- Fixes the drain connection of a water tank to a cabinet panel, from behind.
- The panel is 2.5 mm thick, with a 29 mm hole. Round it, four 5.5 mm holes lie on a 45 mm square. M5 × 8 screws come through them from outside and can't be reached with a nut.
- The connection is a turned stainless socket. Its collar, 28 mm in diameter, passes through the panel and ends 12 mm behind the outer face. The flange is joined to it for good.
- Load: the twist when a user screws a pipe into the socket, and sideways knocks on that pipe.
- Room: the panel's back is flat for 47 mm from the axis. An elbow begins 24 mm behind the outer face.
- Drips of water are likely.
- 600 a year.

The flange must stop the socket from turning and give four screws a thread where no nut can be held. It is a flat plate of stainless 304, laser-cut and tapped. The same steel as the socket lets the two be TIG welded and passivated together, and it does not rust under drips.

- **Thickness, 5 mm.** An M5 × 8 screw has 5.5 mm left after the 2.5 mm panel, so it fills the whole thread, about six turns. The plate then ends 7.5 mm behind the panel's outer face, and 4.5 mm of collar stands free for the weld.
- **Outline, 60 mm square.** This leaves 5 mm of metal outside each thread. The corners are rounded to 5 mm.
- **Bore, 28.2 mm.** It slides over the 28 mm collar and centres it for welding.

The screws lie 31.8 mm from the axis, so the twist of tightening a pipe reaches the panel as four small side forces.

The model, in CadQuery:

```python
"""Drain flange."""

import cadquery as cq

FLANGE, FLANGE_T, FLANGE_HOLES = 60, 5, 45
DRAIN_SOCKET_D = 28

socket = DRAIN_SOCKET_D

flange = (
    cq.Workplane("XY")
    .rect(FLANGE, FLANGE)
    .extrude(FLANGE_T)
    .edges("|Z")
    .fillet(5)
    .cut(cq.Workplane("XY").circle(socket / 2 + 0.1).extrude(FLANGE_T))
    .cut(
        cq.Workplane("XY")
        .rarray(FLANGE_HOLES, FLANGE_HOLES, 2, 2)
        .circle(2.5)
        .extrude(FLANGE_T)
    )
)

result = flange
```
